An extension spring needs a fixed anchor on a 3 mm chassis plate. There are two such springs in the sampler, which makes 600 anchors a year.

From the plate's top face: the spring's centre line runs parallel to the plate, 5.1 mm up. Its end hook is 0.5 mm wire and must not ride up or down as the other end swings. The cover's underside is 8.8 mm up. The plate has a 3 mm hole for the anchor, and nothing may stand out under the plate.

Pull: up to 5 N, sideways, varying at every cycle. The fitter hooks the spring on from above, after the anchor is in place. Dry, indoors.

Five newtons at 5.1 mm height is 26 N·mm. On the 3 mm spigot that makes about 10 MPa, so a plain pressed pin is enough and needs no nut below. The spigot is 3.03 mm for a firm press and 2.8 mm long, so it ends inside the 3 mm plate. The 5 mm body forms a shoulder that sets the height.

The hook lies in a groove 1 mm wide, from 4.6 to 5.6 mm, which centres it on the spring's line. The groove's neck is 2 mm thick. The pull acts within the groove, so that neck sees hardly any bending. Above it, a 1.2 mm cap keeps the hook on and ends at 6.8 mm, 2 mm under the cover. I turn the post from 303 stainless bar.

CAD program (CadQuery, mm):

```python
"""Spring post."""

import cadquery as cq

PLATE = 3  # thickness of the chassis plate
PRESS = 0.03
AXIS_Z = 57
STEP_Z = 14
CHASSIS_Z = AXIS_Z + STEP_Z
CHASSIS_TOP = CHASSIS_Z + PLATE
WHEEL_Z = 77.6
PAWL_T = 3
POST_D, POST_NECK, POST_NECK_W = 5, 2, 1
SPRING_Z = WHEEL_Z + PAWL_T / 2
POST_SPIGOT = 3


def section(points):
    """Half section of a turned piece, as (radius, z)."""
    return cq.Workplane("XZ").polyline(points).close()


def spigot(d):
    """The end of a pin that is pressed into a plate."""
    r = (d + PRESS) / 2
    return [(0, 0.2 - PLATE), (r - 0.2, 0.2 - PLATE), (r, 0.55 - PLATE), (r, 0)]


POST_GROOVE_Z = SPRING_Z - CHASSIS_TOP - POST_NECK_W / 2
POST_H = POST_GROOVE_Z + POST_NECK_W + 1.2
POST = spigot(POST_SPIGOT) + [(POST_D / 2, 0), (POST_D / 2, POST_H - 0.2), (POST_D / 2 - 0.2, POST_H), (0, POST_H)]

z = POST_GROOVE_Z
groove = section(
    [(POST_NECK / 2, z), (POST_D, z), (POST_D, z + POST_NECK_W), (POST_NECK / 2, z + POST_NECK_W)]
).revolve(360, (0, 0, 0), (0, 1, 0))  # the hook's groove
post = section(POST).revolve(360, (0, 0, 0), (0, 1, 0)).cut(groove)

result = post
```
